These are the tyres of an omni wheel: they grip when the wheel drives and turn freely when it is pushed sideways.

- The wheel is 100 mm across. The roller's axis is tangential, 40.5 mm from the axle.
- Nine rollers to a row, 40° apart; a second row lies 20 mm away and 20° out of step. The wheel must roll without a dip as one row hands over to the other.
- Each sits in a gap 20 mm long, whose floor is 30.4 mm from the axle.
- It is fixed to a brass bush, 4.76 mm across and 19.6 long, whose ends must stand clear to take the thrust.
- Load 20 N, at times 40, on indoor floors.
- 72,000 a year, within 250 press hours; a heat takes about 6 minutes.

For a smooth handover each roller must cover at least 20° of the rim, and its flank must follow the wheel's circle. That gives a barrel 19 mm across the middle and about 17 at the ends. At 18.6 mm long, with 0.5 mm rounded edges, it covers 20.5°. The diameter leaves 1 mm between the two rows and 0.6 mm above the gap's floor. The bush stands out 0.5 mm at each end, so rubber never rubs on the spokes.

Natural rubber grips well, and it bonds to the brass as it cures in the mould. The mould parts at the barrel's widest circle, so both halves draw freely. I accept the fine seam this leaves, 0.3 mm wide and 0.1 high. Thirty-six cavities mean 2,000 heats, or 200 press hours a year.

The model, in build123d:

```python
"""Roller. A barrel whose flank follows the wheel's circle, with a fine seam round its middle."""

import math
from build123d import *

WHEEL_D = 100
ROLLER_D, ROLLER_L, ROLLER_EDGE = 19, 18.6, 0.5
ROLLER_SEAM_W, ROLLER_SEAM_H = 0.3, 0.1  # the mould's parting line round its middle
ROLLER_AT = (WHEEL_D - ROLLER_D) / 2  # from the axle to a roller's axis
BUSH_D = 4.76

middle = ROLLER_D / 2 - ROLLER_SEAM_H
end = math.sqrt((ROLLER_AT + middle) ** 2 - (ROLLER_L / 2) ** 2) - ROLLER_AT
with BuildPart() as roller:
    with BuildSketch(Plane.XZ) as section:
        with BuildLine():
            Polyline((end, ROLLER_L / 2), (BUSH_D / 2, ROLLER_L / 2), (BUSH_D / 2, -ROLLER_L / 2), (end, -ROLLER_L / 2))
            ThreePointArc((end, -ROLLER_L / 2), (middle, 0), (end, ROLLER_L / 2))
        make_face()
        fillet(section.vertices().group_by(Axis.X)[-1], ROLLER_EDGE)
        with Locations((middle, 0)):
            Rectangle(2 * ROLLER_SEAM_H, ROLLER_SEAM_W)
    revolve(axis=Axis.Z)

result = roller.part
```
